- Closes the service window in the rear wall of a sewing machine's hollow iron pillar. Two toothed belts run behind it; it comes off when one is changed.
- Window: 78 mm wide, 328 mm high. The machined seat round it is 102 x 352 mm with 8 mm corners and stands 2.5 mm over the wall.
- The seat has six M4 threads: 45 mm to each side of the window's centre, at heights of -164, 0 and 164 mm from it.
- A pedal lever crosses 6.5 mm behind the seat. The end of a screw in it comes within 3.5 mm, 112 mm above the centre.
- A button's spring, 9 mm across, stands 57.5 mm to one side of the centre, 62 mm below it.
- A hand may lean on the cover with about 100 N.
- Oil mist inside, leather dust outside.
- 2,000 a year.

The cover has to span a 78 mm window and stay flat, because a screw's end passes 3.5 mm from its seat. A plain sheet 1.5 mm thick leaves 2 mm there.

It is stiff enough. A push of 100 N in the middle bends it 0.017 x 100 x 78² / 64,900 = 0.16 mm, taking it as a long plate held at its edges.

The outline is that of the seat, 102 x 352 mm with 8 mm corners. It laps the window by 12 mm all round, which gives the screws room: their centres lie 6 mm from the window's edge. It also ends 2 mm short of the button's spring.

Six holes of 4.5 mm leave the M4 screws 0.25 mm on each side, so the cover drops on without fitting.

DC01 sheet cut by laser needs no tool and no bend. Hands take hold of the outer edge, so it is broken on the mill, with the sheet screwed down through its own holes. Then it is painted against rust.

The part in build123d (millimetres):

```python
"""Pillar cover. The window's centre is at x = 445, z = 204, with z upward; y = 0 lies on the seat, and y runs outward."""

import math
from build123d import *

CLEAR = {1.6: 1.8, 2: 2.4, 3: 3.4, 4: 4.5, 5: 5.5, 6: 6.6, 8: 9}
PILLAR_WINDOW = (406, 484, 40, 368)
COVER_LAP = 12
COVER_SHEET = 1.5
ADD = Mode.ADD
CUT = Mode.SUBTRACT
X, Y, Z = Vector(1, 0, 0), Vector(0, 1, 0), Vector(0, 0, 1)
HERE = Location()


def oblong(u0, u1, v0, v1, radius=0):
    return [(u0, v0, radius), (u1, v0, radius), (u1, v1, radius), (u0, v1, radius)]


def outline(points):
    with BuildSketch() as sketch:
        Polygon(*[p[:2] for p in points], align=None)
        for u, v, radius in [p for p in points if len(p) > 2 and p[2]]:
            fillet(sketch.vertices().sort_by_distance((u, v, 0))[0], radius)
    return sketch.sketch


def plane(axis, at):
    """Sketch planes: across x (y, z), across y (x, z), across z (x, y)."""
    return {"x": Plane.YZ.offset(at), "y": Plane.XZ.offset(-at), "z": Plane.XY.offset(at)}[axis]


def pad(axis, shape, start, end, mode=ADD, at=HERE, draft=0):
    """Extrudes an outline or a sketch along an axis; with a draft in degrees it narrows from start to end."""
    sketch, base = outline(shape) if isinstance(shape, list) else shape, plane(axis, start)
    onward = {"x": X, "y": Y, "z": Z}[axis] * math.copysign(1, end - start)
    solid = extrude(base * sketch, abs(end - start), dir=onward, mode=Mode.PRIVATE)
    if draft:
        solid = solid.solid().draft([face for face in solid.faces() if abs(face.normal_at().dot(onward)) < 0.5], Plane(base.origin, z_dir=onward), draft)
    add(at * solid, mode=mode)


def boss(axis, centres, d, start, end, mode=ADD, at=HERE):
    """Cylinders along an axis, at one centre or a list of them."""
    middle = plane(axis, (start + end) / 2).location
    with Locations(*[at * middle * Pos(*c) for c in (centres if isinstance(centres, list) else [centres])]):
        Cylinder(d / 2, abs(end - start), mode=mode)


def bore(axis, centres, d, start, end, at=HERE):
    boss(axis, centres, d, start, end, CUT, at)


def window_screws(window):
    x0, x1, z0, z1 = window
    rows = 3 if z1 - z0 > 200 else 2
    return [(x, z0 + (z1 - z0) * k / (rows - 1)) for x in (x0 - COVER_LAP / 2, x1 + COVER_LAP / 2) for k in range(rows)]


def cover_outline(window, lap=COVER_LAP):
    x0, x1, z0, z1 = window
    return oblong(x0 - lap, x1 + lap, z0 - lap, z1 + lap, 8)


window = PILLAR_WINDOW

with BuildPart() as cover:
    pad("y", cover_outline(window), 0, COVER_SHEET)
    bore("y", window_screws(window), CLEAR[4], 0, COVER_SHEET)

result = cover.part
```
